On each shoulder of a toy robot a split ring holds the swinging arm to the body, and this is its front half. Along the shoulder axis, from a plane 0.1 mm outside the torso's shoulder face, the torso has a 40 mm neck, then a 47.2 mm flange from 2.3 to 4.5 mm; the arm has a like flange from 7.9 to 10.1 mm, a 40 mm neck beyond it, and its shell starts at 12.8 mm. Both flanges have faces coned 6 degrees and thin toward the rim: the face that the ring holds has the place given at the neck, and lies 0.4 mm nearer the flange's middle at the rim. Stops between the flanges sweep out to 23.5 mm radius. A key on the torso's neck, 4 mm wide, reaches 22.5 mm radius at the foremost point and ends 2 mm out; the ring must stay still on it while the arm turns. A child's 10 N sideways push on the hand, 147 mm from the axis, tries to tilt the arm out. Two a robot make 200,000 a year.

Two flanges face each other, so the ring is a channel: one web behind each flange, joined by an outer wall. It is 12.4 mm wide. Its webs are 2.1 mm thick at the bores and about 3.3 mm at the outer wall, as their inner faces are coned 6 degrees like the flanges, and they leave 0.2 mm of axial play at each flange. The bores are 40.2 mm on the torso's neck and 40.4 mm on the arm's, where it turns.

The push makes 1.5 N m, or about 31 N at the flange's rim. Two ribs tie the webs together against it, and start outside 24 mm radius to clear the stops. A notch 4.2 mm wide takes the torso's key.

Moulded ABS suits the volume, and a ring split through its axis needs no slide. Two bosses, 28.6 mm either side of the axis and so outside the flanges, take screws from the rear half; their 4.6 mm spigots locate it.

The part in FreeCAD (millimetres):

```python
"""Ring front. y runs outward along the shoulder axis from the ring's inner face, 0.1 mm outside the torso's shoulder face; forward is -z."""

import math
import FreeCAD as App
import Part
from FreeCAD import Vector

WALL = 2
RIB = 1.2  # at its tip
DRAFT = 0.7
WINDOW = 3  # draft of a window's edge, on which cavity and core shut
CONE = 6  # draft of a ring-shaped face that stands across the parting
TALL = 50  # above any shell
PILOT_D, PILOT_L = 2.1, 18
BOSS_D = 5.5
SPIGOT_D, SPIGOT_H = 4.6, 1
SOCKET_R, RING_R, RING_WAIST_R, RING_W = 33.2, 35.2, 34, 12.4
RING_SCREWS = [(-28.6, 4.4), (28.6, 4.4)]
JOURNAL_R = 20
FLANGE_R = 23.6
RING_RIB_X = 9


def rectangle(x0, y0, x1, y1, z):
    return Part.makePolygon([Vector(x0, y0, z), Vector(x1, y0, z), Vector(x1, y1, z), Vector(x0, y1, z), Vector(x0, y0, z)])


def prism(x0, y0, x1, y1, start=0, end=TALL, draft=DRAFT):
    """A drafted extrusion: the outline holds at start and narrows toward end, or widens if draft is negative."""
    shrink = abs(end - start) * math.tan(math.radians(draft))
    return Part.makeLoft([rectangle(x0, y0, x1, y1, start),
                          rectangle(x0 + shrink, y0 + shrink, x1 - shrink, y1 - shrink, end)], True, True)


def rib(x0, y0, x1, y1, tip=0, root=TALL):
    """A rib that grows from its tip toward the wall."""
    return prism(x0, y0, x1, y1, tip, root, -DRAFT)


def peg(d, start, end, at=(0, 0), draft=DRAFT):
    """A drafted round: d across at start, narrower toward end, or wider if draft is negative."""
    length = abs(end - start)
    return Part.makeCone(d / 2, d / 2 - length * math.tan(math.radians(draft)), length,
                         Vector(at[0], at[1], start), Vector(0, 0, end - start))


def post(d, tip, at=(0, 0), root=TALL):
    return peg(d, tip, root, at, -DRAFT)


def turned(profile):
    """Half a body of revolution about y, from points (y, radius). Steps are coned for draft, and so are ends that have no step to a bore."""
    true = [(profile[0][0], 0), *profile, (profile[-1][0], 0)]
    points = [list(point) for point in true]
    for k, ((y0, r0), (y1, r1)) in enumerate(zip(true, true[1:])):
        if y0 == y1 and (r0 * r1 or [y for y, _ in profile].count(y0) == 1):
            points[k + (r1 > r0)][0] += (r1 - r0) * math.tan(math.radians(CONE))
    corners = [Vector(-r, y, 0) for y, r in points]
    face = Part.Face(Part.makePolygon(corners + corners[:1]))
    return face.revolve(Vector(0, 0, 0), Vector(0, 1, 0), 180)


def both_sides(shape):
    return [shape, shape.mirror(Vector(0, 0, 0), Vector(1, 0, 0))]


def bosses(places, tip=0, root=TALL):
    """Screw bosses with cored pilot holes."""
    return [post(BOSS_D, tip, at, root).cut(peg(PILOT_D, tip, tip + math.copysign(PILOT_L, root - tip), at, 0.55)) for at in places]


def spigots(places):
    """The boss tips that locate one half in the other."""
    return [peg(SPIGOT_D, 0, -SPIGOT_H, at).cut(peg(PILOT_D, 0, -SPIGOT_H, at, -0.55)) for at in places]


web = JOURNAL_R + 0.1
room = turned([(-4, web), (2.1, web), (2.1, RING_WAIST_R - WALL), (RING_W - 2.1, RING_WAIST_R - WALL), (RING_W - 2.1, web + 0.1),
               (RING_W + 4, web + 0.1)])
for boss in bosses(RING_SCREWS):
    room = room.cut(boss)
for tie in both_sides(rib(RING_RIB_X, 1.5, RING_RIB_X + RIB, RING_W - 1.5, FLANGE_R - 1)):  # they tie the two webs
    room = room.cut(tie)

half = turned([(-4, RING_R), (0.6, RING_R), (2.4, RING_WAIST_R + 0.3), (5, RING_WAIST_R), (7.6, RING_WAIST_R + 0.4), (9.2, RING_R),
               (RING_W, SOCKET_R + 0.3), (RING_W + 4, SOCKET_R)])
half = half.common(prism(-40, 0, 40, RING_W))
half = half.cut(room)
half = half.cut(prism(-2.1, -1, 2.1, 3, JOURNAL_R + 2.7, 0, -WINDOW))
half = half.multiFuse(spigots(RING_SCREWS)).removeSplitter()

result = half.mirror(Vector(0, 0, 0), Vector(0, 0, 1))
Part.show(result)
```
